Central section of a small servo's housing. It carries motor, sensor and gear shafts. Datum: housing centre in x and y, floor in z; mm.
- Motor at y -4.95: 10 diameter, 8 across its flats in x, front at z 13.7, boss 4 x 0.6.
- Fixed gear pin, 1.0, at y 0.35, foot at z 14.0. Its 9.0 wheel starts at z 14.8.
- Sensor shaft, 1.5, at y 5.9, turns under 31 N sideways. Body 8 wide, 3.6 high, y 1.1 to 9.9, top z 12.2, bush 3 x 0.9. A gear on this shaft starts at z 16.0.
- Board's top at z 7.2.
- Cover below: 11.5 x 23.6 at z 5; lip 0.40 inside, to z 5.6; notch 3.3 wide at the +y end, over a lead whose top is at z 1.8, with a bead 0.25 high on the floor under the lead.
- Top case: 11.32 x 23.42 at z 15.5; rebate from 0.34 inside, to z 16.1.
- Four 1.2 screws pass at (±4.2, ±10.25).
- Dust; 100,000 a year.

Three gear axes depend on this part, so one 0.85 mm deck holds the motor's boss, the gear pin and the sensor shaft's journal. It is moulded with the walls in PBT-GF30, which is stiff and shrinks little.

The journal is 1.52 mm wide and rises past the deck to z 15.95. That gives 2.45 mm of bore, so 31 N presses with 31 / (1.5 x 2.45) = 8 MPa. The first wheel's tips pass only 0.3 mm from the shaft, so the raised part is cut open on that side. Toward it the closed bore is only 1.05 mm long and sees up to 31 / (1.5 x 1.05) = 20 MPa. The raised part's top also carries the next gear.

The pin is pressed into a blind 0.99 mm hole. Ribs leave 0.1 mm round the motor for adhesive; small crush ribs centre the sensor. The ribs' ends seat the board. A lip above and a rebate below keep dust out, and a tongue fills the cover's notch and presses on the lead.

CAD program (build123d, mm):

```python
"""Middle case."""

import math
from build123d import *

LENGTH = 23.6
WIDTH = 11.5
CORNER_R = 1.0
WALL, INSIDE_R = 0.8, 0.25
DRAFT = 0.5
LOW_SEAM, HIGH_SEAM = 5.0, 15.5
SEAM_GAP, SEAM_BREAK = 0.05, 0.08           # the parts seat on their lips and bosses, so each seam stays a fine line
LIP_W, LIP_H, LIP_PLAY = 0.34, 0.6, 0.06    # stepped dust lips
CRUSH, CRUSH_R = 0.03, 0.2                  # crush ribs centre the lips and grip the sensor
CRUSH_X, CRUSH_Y = 2.4, 7.0
DECK_UNDER, DECK_Z = 13.7, 14.55            # gear deck of the middle case
RIB_T, RIB_L, RIB_PLAY = 0.9, 1.2, 0.1      # the play is the glue line of motor and sensor
MOTOR_RIB_PITCH, POT_RIBS_Y = 4.0, (2.4, 6.6)
BREAK, LEAD_IN = 0.1, 0.3
SHORT_LEAD_IN = 0.2                         # where the seat is under 1 long, or its wall too thin for more
SCREW_X = 4.2
SCREW_Y = 10.25
SCREW_CLEAR = 1.4
POST_R, GEAR_POST_R = 1.45, 1.25
SCREWS = [(sx * SCREW_X, sy * SCREW_Y) for sy in (1, -1) for sx in (1, -1)]
OUTPUT_Y, CENTRES, MOTOR_CENTRES = 5.9, 5.55, 5.3
PIN_Y = OUTPUT_Y - CENTRES
MOTOR_Y = PIN_Y - MOTOR_CENTRES
FACE_1 = 0.8
FILM, WHEEL_GAP = 0.05, 0.4
PAD_H, PAD_1_D, PAD_2_D = 0.2, 3.8, 4.6
GEAR_1_Z = DECK_Z + PAD_H + FILM
GEAR_2_Z = GEAR_1_Z + FACE_1 + WHEEL_GAP
PIN_D = 1.0
PIN_Z = 14.0
PIN_GRIP = 0.01
MOTOR_D = 10.0
MOTOR_FLATS = 8.0
MOTOR_BOSS_D = 4.0
POT_Z = 12.2
POT_W = 8.0
POT_H = 3.6
POT_BUSH_D = 3.0
POT_BUSH_H = 0.9
JOURNAL_D, JOURNAL_OPEN, BUSH_PLAY = 1.52, 0.5, 0.02    # beside wheel 1 the journal is open from that far off its axis
BOARD_Z = 6.4
BOARD_T = 0.8
WIRE_D = 1.0
LEAD_Z = WALL + WIRE_D / 2                  # the lead leaves the output end at the floor, so that the case tilts into its cut-out
NOTCH_W = 3.3
NOTCH_DRAFT = 3
NOTCH_PLAY = 0.1
BASE = (Align.CENTER, Align.CENTER, Align.MIN)
HANGING = (Align.CENTER, Align.CENTER, Align.MAX)


def lean(z):
    """How far the draft has drawn the case's sides in at height z; they are widest at the low seam."""
    return abs(z - LOW_SEAM) * math.tan(math.radians(DRAFT))


def case_outline(z, inset=0.0):
    """The case's section at height z, or a line that far inside it."""
    step = lean(z) + inset
    with BuildSketch(Plane.XY.offset(z), mode=Mode.PRIVATE) as outline:
        RectangleRounded(WIDTH - 2 * step, LENGTH - 2 * step, CORNER_R - step)
    return outline.sketch


def room(mouth, floor, post_r):
    """The drafted room inside the walls and between the four screw posts, from height mouth to height floor."""
    step = lean(mouth) + WALL
    with BuildPart(mode=Mode.PRIVATE) as hollow:
        with BuildSketch(Plane.XY.offset(mouth)):
            Rectangle(WIDTH - 2 * step, LENGTH - 2 * step)
        extrude(amount=floor - mouth, taper=DRAFT)
        with BuildSketch(Plane.XY.offset(floor)):
            with Locations(*SCREWS):
                Circle(post_r)
        extrude(amount=mouth - floor, taper=DRAFT, mode=Mode.SUBTRACT)
        fillet(hollow.edges() - edges_at(hollow, mouth), INSIDE_R)
    return hollow.part


def edges_at(part, z):
    return part.edges().filter_by(lambda e: abs(e.bounding_box().min.Z - z) < 1e-3 and e.bounding_box().size.Z < 1e-3)


def crush_rib(length):
    """A round rib that stands on z = 0 and runs out in a lead-in."""
    with BuildPart(mode=Mode.PRIVATE) as rib:
        Cylinder(CRUSH_R, length, align=BASE)
        chamfer(edges_at(rib, length), 2 * BREAK, BREAK, reference=rib.faces().filter_by(GeomType.CYLINDER)[0])
    return rib.part


def lip_ribs(seam):
    """The places of the crush ribs on the lip at that seam."""
    inset = lean(seam) + LIP_W - CRUSH + CRUSH_R
    return [(sx * x, sy * y, seam - SEAM_GAP) for x, y in ((WIDTH / 2 - inset, CRUSH_Y), (CRUSH_X, LENGTH / 2 - inset)) for sx in (-1, 1) for sy in (-1, 1)]


def notch_section(bottom, top, play=0.0):
    """The lead's notch between two heights, as seen from the output end."""
    low, high = (NOTCH_W / 2 - play + (z - WALL) * math.tan(math.radians(NOTCH_DRAFT)) for z in (bottom, top))
    with BuildSketch(Plane.XZ.offset(-LENGTH / 2), mode=Mode.PRIVATE) as section:
        Polygon((-low, bottom), (low, bottom), (high, top), (-high, top), align=None)
    return section.sketch


def tongue():
    """It hangs from the middle case, fills the cover's notch and presses on the lead."""
    tip = LEAD_Z + WIRE_D / 2
    with BuildPart(mode=Mode.PRIVATE) as blade:
        with BuildSketch(Plane.XY.offset(LOW_SEAM + LIP_H)):
            with Locations((0, LENGTH / 2 - SEAM_GAP / 2)):
                Rectangle(2 * NOTCH_W, RIB_T, align=(Align.CENTER, Align.MAX))
        extrude(amount=tip - LOW_SEAM - LIP_H, taper=DRAFT)
        extrude(notch_section(tip, LOW_SEAM + LIP_H, NOTCH_PLAY), WALL, both=True, mode=Mode.INTERSECT)
    return blade.part


def pocket_ribs():
    """The partition, and the ribs that key motor and sensor, each with a lead-in. The board seats on their ends."""
    ends, motor_r = BOARD_Z + BOARD_T, MOTOR_D / 2 + RIB_PLAY
    with BuildPart(mode=Mode.PRIVATE) as ribs:
        with BuildSketch(Plane.XY.offset(DECK_UNDER)):
            with Locations((0, MOTOR_Y + motor_r + WALL)):
                Rectangle(WIDTH - WALL, WALL + 0.2, align=(Align.CENTER, Align.MAX))
            with Locations((0, MOTOR_Y)):
                Circle(motor_r, mode=Mode.SUBTRACT)
                with GridLocations(MOTOR_FLATS + 2 * RIB_PLAY + RIB_L, MOTOR_RIB_PITCH, 2, 2):
                    Rectangle(RIB_L, RIB_T)
            with Locations((0, MOTOR_Y - motor_r)):
                Rectangle(RIB_T, RIB_L, align=(Align.CENTER, Align.MAX))
            with Locations(*((0, y) for y in POT_RIBS_Y)):
                with GridLocations(POT_W + 2 * RIB_PLAY + RIB_L, 1, 2, 1):
                    Rectangle(RIB_L, RIB_T)
        extrude(amount=ends - DECK_UNDER, taper=DRAFT)
        with BuildSketch(Plane.XY.offset(ends)):
            with Locations((0, MOTOR_Y)):
                Circle(motor_r + LEAD_IN)
                Rectangle(MOTOR_FLATS + 2 * (RIB_PLAY + LEAD_IN), 2 * MOTOR_D, mode=Mode.INTERSECT)
            with Locations((0, sum(POT_RIBS_Y) / 2)):
                Rectangle(POT_W + 2 * (RIB_PLAY + LEAD_IN), POT_RIBS_Y[1] - POT_RIBS_Y[0] + 2 * RIB_T)
        extrude(amount=2 * LEAD_IN, taper=30, mode=Mode.SUBTRACT)
    return ribs.part


# Gear deck above; motor pocket, sensor pocket and board seat below
lip_top = HIGH_SEAM + LIP_H
with BuildPart() as middle:
    # Body, with a lip above and a rebate below
    extrude(case_outline(LOW_SEAM), HIGH_SEAM - SEAM_GAP - LOW_SEAM, taper=DRAFT)
    chamfer(edges_at(middle, HIGH_SEAM - SEAM_GAP), SEAM_BREAK)
    extrude(case_outline(HIGH_SEAM - SEAM_GAP, LIP_W + LIP_PLAY), LIP_H + SEAM_GAP, taper=DRAFT)
    chamfer(edges_at(middle, lip_top), BREAK)
    with Locations(*lip_ribs(HIGH_SEAM)):
        add(crush_rib(LIP_H))
    extrude(case_outline(LOW_SEAM, LIP_W), LIP_H, taper=DRAFT, mode=Mode.SUBTRACT)
    # Rooms under and over the deck
    add(room(LOW_SEAM, DECK_UNDER, POST_R), mode=Mode.SUBTRACT)
    add(room(lip_top, DECK_Z, GEAR_POST_R), mode=Mode.SUBTRACT)
    add(tongue())
    add(pocket_ribs())
    # Boss of the journal, tied to the walls by cross ribs; the sensor seats on them, between four crush ribs
    with BuildSketch(Plane.XY.offset(DECK_UNDER)):
        with Locations((0, OUTPUT_Y)):
            Circle(PAD_2_D / 2)
        with Locations(*((0, y) for y in POT_RIBS_Y)):
            Rectangle(POT_W + RIB_L, RIB_T)
    extrude(amount=POT_Z - DECK_UNDER, taper=DRAFT)
    with Locations(*(Location((side * (POT_W / 2 - CRUSH + CRUSH_R), y, POT_Z), (180, 0, 0)) for side in (-1, 1) for y in POT_RIBS_Y)):
        add(crush_rib(POT_H - 1))
    # Thrust pads of gears 1 and 2; the second carries the journal on up, open toward wheel 1
    with Locations((0, PIN_Y, DECK_Z)):
        Cylinder(PAD_1_D / 2, PAD_H, align=BASE)
    with BuildSketch(Plane.XY.offset(DECK_Z)):
        with Locations((0, OUTPUT_Y)):
            Circle(PAD_2_D / 2)
        with Locations((0, OUTPUT_Y - JOURNAL_OPEN)):
            Rectangle(2 * PAD_2_D, PAD_2_D, align=(Align.CENTER, Align.MAX), mode=Mode.SUBTRACT)
    extrude(amount=GEAR_2_Z - FILM - DECK_Z, taper=DRAFT)
    chamfer(edges_at(middle, GEAR_2_Z - FILM), BREAK)
    # Seat of the sensor's bush, and the journal of its shaft
    bush_r, journal_r, bush_top = (POT_BUSH_D + BUSH_PLAY) / 2, JOURNAL_D / 2, POT_Z + POT_BUSH_H + BREAK
    with BuildSketch(Plane.XZ.offset(-OUTPUT_Y)):
        Polygon((0, POT_Z), (bush_r + LEAD_IN, POT_Z), (bush_r, POT_Z + LEAD_IN), (bush_r, bush_top), (journal_r + LEAD_IN, bush_top),
                (journal_r, bush_top + LEAD_IN), (journal_r, GEAR_2_Z), (0, GEAR_2_Z), align=None)
    revolve(axis=Axis((0, OUTPUT_Y, 0), (0, 0, 1)), mode=Mode.SUBTRACT)
    # Seats of the motor's boss and the gear pin
    boss_r, pin_r = (MOTOR_BOSS_D + BUSH_PLAY) / 2, (PIN_D - PIN_GRIP) / 2
    with Locations((0, MOTOR_Y, DECK_UNDER)):
        Cylinder(boss_r, DECK_Z - DECK_UNDER, align=BASE, mode=Mode.SUBTRACT)
        Cone(boss_r + SHORT_LEAD_IN, boss_r, SHORT_LEAD_IN, align=BASE, mode=Mode.SUBTRACT)
    with Locations((0, PIN_Y, DECK_Z + PAD_H)):
        Cylinder(pin_r, DECK_Z + PAD_H - PIN_Z, align=HANGING, mode=Mode.SUBTRACT)
        Cone(pin_r, pin_r + SHORT_LEAD_IN, BREAK, align=HANGING, mode=Mode.SUBTRACT)
    # Screw holes, cored from both ends
    half = (HIGH_SEAM - LOW_SEAM) / 2
    with Locations(*((x, y, LOW_SEAM + LIP_H + half) for x, y in SCREWS)):
        Cone(SCREW_CLEAR / 2 - 0.05, SCREW_CLEAR / 2, half, align=BASE, mode=Mode.SUBTRACT)
        Cone(SCREW_CLEAR / 2, SCREW_CLEAR / 2 - 0.05, half, align=HANGING, mode=Mode.SUBTRACT)

result = middle.part
```
